We need 300,000 carriers a year for a 250 V DC breaker: each turns 25.7 degrees clockwise on a 2 mm shaft to close the switch, bears the live contact arm's pivot pin, and shows its position in a window. From the shaft's axis and the case's mid-plane, seen from the cover while open, the pin's 2.0 mm shank stands 10 mm above and starts 1.1 mm behind, and 25 N tilts it; the arm fills 1 mm to each side of the mid-plane, and a boss round the shaft ends 4.7 mm behind. A latch 2.4 to 4.6 mm in front needs a stop for its 1.7 mm radius eye, 3.6 mm from the pin at 209 degrees; a spring of 2.6 mm bore starts 8.7 mm left, 0.8 mm up and 3.5 mm in front, rising at 40 degrees, and turns a trip lever clockwise onto a stop 8.2 mm left, 0.9 mm down and 2.4 to 4.6 mm in front; a buttress 3.8 to 8.0 mm left catches the carrier 1.4 mm below the axis; the window, 2.5 mm square, is straight above, its centre 0.8 mm in front, under a roof at 14.3 mm.

One moulding in PA6-GF30 V0 joins the pivot, the stops and the indicator, so the window can't disagree with the carrier. The plastic also insulates the live arm, and its glass fibre keeps the pivot stiff.

A 2.2 mm plate lies behind the arm. Its shaft bore is 3.5 mm long. The pin's bore is 4.8 mm, because the load tilts the pin and a longer bore holds it straighter. A flat edge of the plate, 1.4 mm below the axis, lands on the buttress.

The flag is an arc of 14.1 mm outer radius and 0.9 mm thick. To fill the window in both positions it needs 25.7 + 10.2 = 36 degrees; it has 51, and at 9.2 mm wide it also screens the window from the arm.

The latch meets a round post of 1.3 mm radius, which a 1.6 mm rib ties to the flag. The spring sits on a nib on a tall lug, whose lower side stops the trip lever. An opening in the plate under the nib lets the mould reach it without a slide.

The model, in FreeCAD:

```python
"""Carrier."""

import math

import FreeCAD as App
import Part
from FreeCAD import Vector

DRAFT = 0.6
PLAY = 0.1
SHAFT = (9, 51)
PIN_D = 2
THROW_R = 10  # from the main shaft to the pivot pin
CARRIER_HUB_R = 2.5
PIVOT_TAIL = 4.8
LATCH_ANGLE = 220
LATCH_EYE = 3.6
EYE_R = 1.7
RESET = 11
LATCH_STOP_R = 1.3
LEVER_Z, LEVER_T, ARM_T = 2.4, 2.2, 2
CATCH_ANGLE, TRIP_SPRING_AT, TRIP_SPRING_X = LATCH_ANGLE - 180, 6.2, (-6.2, -1.9)
FLAG_R, FLAG_SPAN = (13.2, 14.1), (75, 126)  # the flag keeps the window over 5 from the arm
REST = 49.6  # top of the buttress under the open carrier, above the case's foot, as is the 51 in SHAFT

ORIGIN = Vector(0, 0, 0)
UP, DOWN = Vector(0, 0, 1), Vector(0, 0, -1)


def turned(point, angle, about=(0, 0)):
    return Vector(*about) + App.Rotation(UP, angle).multVec(Vector(*point))


def polar(radius, angle, about=(0, 0)):
    return turned((radius, 0), angle, about)


def polygon(points):
    """A face through the points."""
    return Part.Face(Part.makePolygon(points + points[:1]))


def narrowing(height):
    """How far the mould's draft brings a wall in over this height."""
    return height * math.tan(math.radians(DRAFT))


def spring_nib(x):
    return Part.makeBox(1.8, 1.4, 1.6, Vector(x - 0.9, TRIP_SPRING_AT - 0.7, LEVER_Z + LEVER_T / 2 - 0.8))


stop = turned((LATCH_EYE, -EYE_R - LATCH_STOP_R), LATCH_ANGLE - RESET, (0, THROW_R))
root = Vector(0, 0, -LEVER_Z)
sector = polygon([root] + [root + polar(20, a) for a in FLAG_SPAN])

# The flat plate
down = Vector(0, 0, -LEVER_T)
plate = Part.makeCylinder(FLAG_R[1], LEVER_T, root, DOWN).common(sector.extrude(down))
hubs = [Part.makeCylinder(CARRIER_HUB_R, LEVER_T, root + Vector(0, y, 0), DOWN) for y in (0, THROW_R)]
outline = [(0, REST - SHAFT[1]), (0, 5), (-5.2, 8.6), (-10.4, 1.4), (-8.4, REST - SHAFT[1])]
web = polygon([Vector(x, y, -LEVER_Z) for x, y in outline]).extrude(down)
lug = Part.makeBox(1.5, 3.2, LEVER_T, Vector(TRIP_SPRING_X[0] - 1.5, TRIP_SPRING_AT - 1.6, -LEVER_Z - LEVER_T))
lug.rotate(ORIGIN, UP, CATCH_ANGLE)
plate = plate.multiFuse(hubs + [web, lug])
# lets the mould reach the spring's nib
window = Part.makeBox(1.3, 2, LEVER_T + 2, Vector(TRIP_SPRING_X[0], TRIP_SPRING_AT - 1, -LEVER_Z - LEVER_T - 1))
window.rotate(ORIGIN, UP, CATCH_ANGLE)
plate = plate.cut(window)

# The flag; its two fields are printed green and red
height = 2 * LEVER_Z + LEVER_T
inset = narrowing(height)
flag = Part.makeCone(FLAG_R[1], FLAG_R[1] - inset, height, root)
flag = flag.cut(Part.makeCone(FLAG_R[0], FLAG_R[0] + inset, height, root))
half_span = math.radians(FLAG_SPAN[1] - FLAG_SPAN[0]) / 2
lean = polar(inset / math.sin(half_span), sum(FLAG_SPAN) / 2)
flag = flag.common(sector.extrude(lean + Vector(0, 0, height)))

# The latch's stop and the bar from it to the flag, drawn along x and then turned
start, end, half = stop.Length, FLAG_R[0] - 0.1, 1.6 / 2
bar = polygon([
    Vector(start, -half, -LEVER_Z),
    Vector(start, half, -LEVER_Z),
    Vector(start, half - inset, height - LEVER_Z),
    Vector(start, inset - half, height - LEVER_Z),
]).extrude(Vector(end - start, 0, 0))
bar_end = Part.makeCone(half, half - inset, height, Vector(end, 0, -LEVER_Z), UP, 180)
bar_end.rotate(Vector(end, 0, 0), UP, -90)
# stops the latch as it resets
latch_stop = Part.makeCone(LATCH_STOP_R, LATCH_STOP_R - inset, height, Vector(start, 0, -LEVER_Z))
latch_stop = latch_stop.multiFuse([bar, bar_end]).removeSplitter()
latch_stop.rotate(ORIGIN, UP, math.degrees(math.atan2(stop.y, stop.x)))

# The trip spring's lug and nib
height = 2 * LEVER_Z + LEVER_T + 0.4
inset = narrowing(height)
catch = Part.makeWedge(-0.75, 0, -1.6, inset - 1.6, inset - 0.75, 0.75, height, 1.6, 1.6 - inset, 0.75 - inset)
catch.rotate(ORIGIN, Vector(1, 0, 0), 90)
catch.translate(Vector(TRIP_SPRING_X[0] - 0.75, TRIP_SPRING_AT, -LEVER_Z))
catch = catch.fuse(spring_nib(TRIP_SPRING_X[0]))
catch.rotate(ORIGIN, UP, CATCH_ANGLE)

tails = [
    Part.makeCylinder(2.1, length, Vector(0, y, -ARM_T / 2 - PLAY), DOWN)
    for y, length in ((0, LEVER_Z), (THROW_R, PIVOT_TAIL))
]
carrier = plate.multiFuse([flag, latch_stop, catch] + tails).removeSplitter()
for y, radius in ((0, PIN_D / 2 + 0.05), (THROW_R, PIN_D / 2 + 0.02)):
    carrier = carrier.cut(Part.makeCylinder(radius, 20, Vector(0, y, -10)))

result = carrier.removeSplitter()
Part.show(result)
```
